Hold a glossy moulded case, 98 x 66 x 28 mm with corners of 6 mm radius, while a robot drives four screws into its lid from above with 43 N and up to 0.64 N m. The operator drops it in and lifts it out by hand; it must not be scratched, and must lie in the same place each time.

The block stands on a table with M5 holes at x ±25, y 0 and -25 from the table's centre, and 4 mm dowels at x ±50, y -12.5, standing 5 high. The nozzle reaches from 31 to 131 mm above the table.

An air clamp, 24 x 30 x 45 mm, stands beside the case on two M4 screws 22 apart, put in from below. Its finger presses the case's top 51 mm above the clamp's foot, 42 to 50 mm from its axis, and lifts 13 mm. An M5 x 25 screw stands beside the finger in a thread in the block, at x 67, y -20 from the table's centre, and carries nothing. Two M4 x 9 ball plungers are available, with steel balls that stand out 0.8 mm. 300 a year.

Cast nylon won't mark the case and mills quickly, so the fixture is one PA6 block, 176 x 130 x 53 mm. The nest is 8 mm deep, 5 less than the finger lifts. It is 0.5 mm larger than the case each way, with a 30 degree lead-in. The two plungers push the case against the front and right walls, so the play doesn't reach the screws. The steel balls of the available ones would rub its lowest 3 mm and could scratch it, so the plungers are bought with acetal balls instead, also M4 x 9 and standing out 0.8 mm. Recesses at the front and left let fingers grip it.

The nest's floor is at 45 mm, which puts the case's top at 73, well inside the nozzle's reach. The clamp's notch is then 51 mm lower, at 22.

Nylon creeps under screw heads. The M5 screws sit under the case in 16 mm bores, wide enough for 15 mm washers: 2 kN over 153 mm² is 13 MPa. Nylon also swells, so one dowel has a round hole and the other a slot with 3 mm of freedom. From dry to room air it grows by about 0.5%, which makes the nest 0.5 mm longer. The play leaves the balls pressed in by 0.3 mm, so they can lose the case: turn the plungers in again as the block swells.

CAD program (FreeCAD, mm):

```python
"""Fixture. Its origin is the middle of the block's foot, 20 right of and 17 in front of the table's centre."""

import math
import FreeCAD as App
import Part
from FreeCAD import Vector

RIGHT = Vector(1, 0, 0)
FRONT = Vector(0, -1, 0)
UP = Vector(0, 0, 1)
BOTH = (-1, 1)
PITCH = {2: 0.4, 3: 0.5, 4: 0.7, 5: 0.8, 6: 1, 8: 1.25}
CLEARANCE = {2: 2.4, 3: 3.4, 4: 4.5, 5: 5.5, 6: 6.6, 8: 9}
DOWEL_D = 4
DOWEL_HOLE = 6
TABLE_GRID = (25, 25, 5, 7)
FIXTURE_L, FIXTURE_W, FIXTURE_H, FIXTURE_SHIFT = 176, 130, 53, (20, -17)
CASE_L = 98
CASE_W = 66
NEST_DEPTH = 8
NEST_AT = (-25, 4)
NEST_PLAY, NEST_R, NEST_LEAD, NEST_LEAD_ANGLE = 0.5, 5.5, 2, 30  # the play lies at the left and the rear
PLUNGER_Y, PLUNGER_Z = 21, 3
FIXTURE_GRIP, FIXTURE_BORE = 22, 16  # ISO 7093 M5: 13 MPa on the nylon at 2 N m
NOTCH_X, NOTCH_Y, NOTCH_Z = 54, (-12, 34), 22
CLAMP_AT = (69, 10)
CLAMP_WASHER, CLAMP_BORE = (4.3, 12, 1), 13  # ISO 7093 M4: 13 MPa on the nylon at 1 N m
STANDING_SCREW_AT = (47, -3)  # stands beside the finger and carries nothing
BALL_PLUNGER_L = 9  # body length, without the nose; the balls are acetal, as steel could scratch the case

# The middle of the fixture's screws and dowels on the table's grid
GRID_X, GRID_Y = -FIXTURE_SHIFT[0], -TABLE_GRID[1] / 2 - FIXTURE_SHIFT[1]
NEST_Z = FIXTURE_H - NEST_DEPTH
PLUNGERS = [
    (Vector(NEST_AT[0] - CASE_L / 2 - NEST_PLAY, NEST_AT[1] + PLUNGER_Y, NEST_Z + PLUNGER_Z), RIGHT),
    (Vector(NEST_AT[0], NEST_AT[1] + CASE_W / 2 + NEST_PLAY, NEST_Z + PLUNGER_Z), FRONT),
]
# The table moves, so the screws that go into metal get medium thread lock; in nylon it doesn't set properly.
FIXTURE_SCREWS = [Vector(GRID_X + a * TABLE_GRID[0], GRID_Y + b * TABLE_GRID[1] / 2, 0) for a in BOTH for b in BOTH]
CLAMP_SCREWS = [Vector(CLAMP_AT[0], CLAMP_AT[1] + b * 22 / 2, 0) for b in BOTH]
STANDING_SCREW = Vector(*STANDING_SCREW_AT, 0)
FIXTURE_DOWELS = [Vector(GRID_X + a * 2 * TABLE_GRID[0], GRID_Y, 0) for a in BOTH]


def span(x0, x1, y0, y1, z, r):
    """A rounded rectangle between limits, at a height."""
    return Part.Wire([
        Part.makeLine(Vector(x0 + r, y0, z), Vector(x1 - r, y0, z)),
        Part.makeCircle(r, Vector(x1 - r, y0 + r, z), UP, 270, 360),
        Part.makeLine(Vector(x1, y0 + r, z), Vector(x1, y1 - r, z)),
        Part.makeCircle(r, Vector(x1 - r, y1 - r, z), UP, 0, 90),
        Part.makeLine(Vector(x1 - r, y1, z), Vector(x0 + r, y1, z)),
        Part.makeCircle(r, Vector(x0 + r, y1 - r, z), UP, 90, 180),
        Part.makeLine(Vector(x0, y1 - r, z), Vector(x0, y0 + r, z)),
        Part.makeCircle(r, Vector(x0 + r, y0 + r, z), UP, 180, 270),
    ])


def prism(outline, height):
    return Part.Face(outline).extrude(UP * height)


def rod(d, z0, z1, at, way=UP):
    """A cylinder along an axis through a point, between two distances from it."""
    return Part.makeCylinder(d / 2, z1 - z0, at + way * z0, way)


def nest_outline(z, grow=0):
    """The nest; its front and right walls are the datum that the plungers push the case against."""
    x, y = NEST_AT
    return span(
        x - CASE_L / 2 - NEST_PLAY - grow, x + CASE_L / 2 + grow,
        y - CASE_W / 2 - grow, y + CASE_W / 2 + NEST_PLAY + grow,
        z, NEST_R + grow,
    )


fixture = prism(span(-FIXTURE_L / 2, FIXTURE_L / 2, -FIXTURE_W / 2, FIXTURE_W / 2, 0, 6), FIXTURE_H)
fixture = fixture.makeChamfer(2, [e for e in fixture.Edges if e.CenterOfMass.z > FIXTURE_H - 0.01])

fixture = fixture.cut(prism(nest_outline(NEST_Z), NEST_DEPTH))
mouth = nest_outline(FIXTURE_H, NEST_LEAD * math.tan(math.radians(NEST_LEAD_ANGLE)))
fixture = fixture.cut(Part.makeLoft([nest_outline(FIXTURE_H - NEST_LEAD), mouth], True, True))

# finger recesses at the front and the left
x, y = NEST_AT
fixture = fixture.cut(prism(span(x - 32, x + 32, y - CASE_W / 2 - 10, y, NEST_Z, 5.5), NEST_DEPTH))
fixture = fixture.cut(prism(span(x - CASE_L / 2 - 9, x, y - 22, y + 14, NEST_Z, 5.5), NEST_DEPTH))

# room for the clamp cylinder
fixture = fixture.cut(prism(span(NOTCH_X, FIXTURE_L, *NOTCH_Y, NOTCH_Z, 5.5), FIXTURE_H))
fixture = fixture.removeSplitter()

holes = []
for at in FIXTURE_SCREWS:
    holes.append(rod(CLEARANCE[5], 0, FIXTURE_H, at))
    holes.append(rod(FIXTURE_BORE, FIXTURE_GRIP, FIXTURE_H, at))
for at in CLAMP_SCREWS:
    holes.append(rod(CLEARANCE[4], 0, FIXTURE_H, at))
    holes.append(rod(CLAMP_BORE, 0, NOTCH_Z - 13 + CLAMP_WASHER[2], at))

# thread and tap drill for the standing screw, M5x25 with a grip of 13
end = FIXTURE_H - (25 - 13 + 2 * PITCH[5])
holes.append(rod(5, end, FIXTURE_H, STANDING_SCREW))
holes.append(rod(5 - PITCH[5], end - 2.5 * PITCH[5], end, STANDING_SCREW))

for at, way in PLUNGERS:
    holes.append(rod(4, -BALL_PLUNGER_L - 1, 0, at, way))  # M4
    holes.append(rod(CLEARANCE[4], -FIXTURE_W / 2, -BALL_PLUNGER_L - 1, at, way))

holes.append(rod(DOWEL_D, 0, DOWEL_HOLE, FIXTURE_DOWELS[1]))  # H7

# a slot for the second dowel lets the nylon swell
at, r = FIXTURE_DOWELS[0], DOWEL_D / 2
slot = Part.Wire([
    Part.makeLine(at + Vector(-1.5, -r, 0), at + Vector(1.5, -r, 0)),
    Part.Arc(at + Vector(1.5, -r, 0), at + Vector(1.5 + r, 0, 0), at + Vector(1.5, r, 0)).toShape(),
    Part.makeLine(at + Vector(1.5, r, 0), at + Vector(-1.5, r, 0)),
    Part.Arc(at + Vector(-1.5, r, 0), at + Vector(-1.5 - r, 0, 0), at + Vector(-1.5, -r, 0)).toShape(),
])
holes.append(prism(slot, DOWEL_HOLE))

for hole in holes:
    fixture = fixture.cut(hole)

result = fixture.removeSplitter()
Part.show(result)
```
